Each jaw of a small wooden gripper is steered by a guide link, two per toy and 40,000 a year. The link runs from a 2 mm pin at the handle's nose, which it holds and which turns in the handle, to a 2 mm pin fixed in the jaw 33.5 mm away, on which it turns. It swings 73° and carries up to 14 N of tension. Its mirror twin lies in the same plane on a pivot 8 mm to the side, and with the jaws shut both point straight ahead, side by side, and must not touch.

Tension between two pins calls for nothing more than a straight bar with round ends, laser-cut from 2.5 mm plywood.

The twin sets the width. With pivots 8 mm apart, two bars 6.5 mm wide leave 1.5 mm between them when the jaws are shut.

That width is ample for the load. At the larger hole the section is (6.5 − 2.2) × 2.5 = 10.8 mm², so 14 N gives 1.3 MPa. The nose hole is 1.9 mm and grips its pin; the jaw hole is 2.2 mm and runs free. The two ends therefore look alike but are not, and the builder must put the tight one at the nose.

CAD program (OpenSCAD, mm):

```openscad
// Straight rod.

$fn = 96;

ply = 2.5;  // basswood plywood, as sold for model kits
pin_d = 2;
// each pin is pressed into one of its two layers, and the other turns on it
tight_hole = pin_d - 0.1;
running_hole = pin_d + 0.2;
straight_length = 33.5;
straight_width = 6.5;

linear_extrude(ply)
    difference() {
        hull()
            for (x = [0, straight_length])
                translate([x, 0])
                    circle(d = straight_width);
        circle(d = tight_hole);
        translate([straight_length, 0])
            circle(d = running_hole);
    }
```
